- Turns with a rover's wheel, carries its shaft seal and clamps the outer rings of its bearings.
- Datum: the inboard face of the bearing's outer ring; distances run inboard.
- Outer ring: 52 outside; it may be touched from 48.5 outward.
- Hub drum: bore 51.97, end face at 2.7, flange 72 diameter with six M3 threads on a 62 circle.
- Seal: 55 outside, 7 wide, on a 45 sleeve, open to the wheel disc's side.
- Wheel disc: lies against the holder at 14, bore 47. The same six screws pass through it.
- Each screw pulls with about 1.5 kN, and this force must reach the bearing, not the drum's face.
- Sand outside the disc; eight a year.

One ring does both jobs: a seat for the seal on one side and a short nose that presses the bearing on the other. It is turned from 6061 tube and drilled in a jig.

The nose is 3 mm long, while the drum's face lies only 2.7 mm from the bearing. A gap of 0.3 mm therefore stays open, and the screws always clamp the bearing's ring. The nose's bore is 48.5 mm, so it touches nothing but that ring.

Between seal seat and nose stands a 4 mm web that passes the whole clamp force. Six screws at 1.5 kN are 9 kN; over a 52 mm circle that is about 14 MPa in shear. Bending weighs more: at worst 9 kN x 6 mm on that circle, about 120 MPa, half of the alloy's yield. The root of the nose is eased by 0.4 mm for this reason.

The seal's seat is 55 mm wide and 7 mm deep, so the seal ends flush and the wheel disc, with its 47 mm bore, keeps it in.

CAD program (CadQuery, mm):

```python
"""Seal holder. z = 0 is the middle of the wheel's tread and z rises outboard; the bearing's inboard face, the brief's datum, is at z = -36."""

import cadquery as cq

CLEAR = {2: 2.4, 2.5: 2.9, 3: 3.4, 4: 4.5, 5: 5.5, 6: 6.6}
PLAY = 0.04  # taken off a plain spigot
LEAD = 0.5  # lead-in chamfer
TREAD_W = 53
DISC_T = 3
DISC_Z = TREAD_W - DISC_T
WHEEL_BEARING_Z, WHEEL_SEAT_D = (1, -36), 51.97  # the outer rings turn under the load, so they are tight (P7), which takes up most of their C3 play
RING_SHOULDER_D = 48.5
HUB_FLANGE_D = 72
HUB_FLANGE_PCD = 62
HUB_FLANGE_SCREWS = 6
SEAL_OD = 55
SEAL_W = 7
SEAL_WEB, ROOT_BLEND = 4, 0.4  # the web behind the seal takes the preload of six screws to the bearing
HOLDER_T = SEAL_W + SEAL_WEB
HOLDER_FACE = HOLDER_T - DISC_Z


def steps(*rows):
    """The (radius, z) line of a turned surface with z rising. Rows are (diameter, from z, to z) and, where the corners are broken, their two chamfers: negative in a bore."""
    line = []
    for d, start, end, *broken in rows:
        first, last = broken or (0, 0)
        line += [(d / 2 - first, start), (d / 2, start + abs(first))] if first else [(d / 2, start)]
        line += [(d / 2, end - abs(last)), (d / 2 - last, end)] if last else [(d / 2, end)]
    return line


outside = steps((HUB_FLANGE_D, -DISC_Z, HOLDER_FACE, LEAD, LEAD), (WHEEL_SEAT_D - PLAY, HOLDER_FACE, WHEEL_BEARING_Z[1], -ROOT_BLEND, 0.3))
inside = steps((SEAL_OD, -DISC_Z, SEAL_W - DISC_Z, -LEAD, 0), (RING_SHOULDER_D, SEAL_W - DISC_Z, WHEEL_BEARING_Z[1]))

flange_holes = (
    cq.Workplane("XY", origin=(0, 0, HOLDER_FACE))
    .polarArray(HUB_FLANGE_PCD / 2, 0, 360, HUB_FLANGE_SCREWS)
    .circle(CLEAR[3] / 2)
    .extrude(-HOLDER_T)
)

holder = (
    cq.Workplane("XZ")
    .polyline(outside + inside[::-1])
    .close()
    .revolve(360, (0, 0, 0), (0, 1, 0))
    .cut(flange_holes)
)

result = holder
```
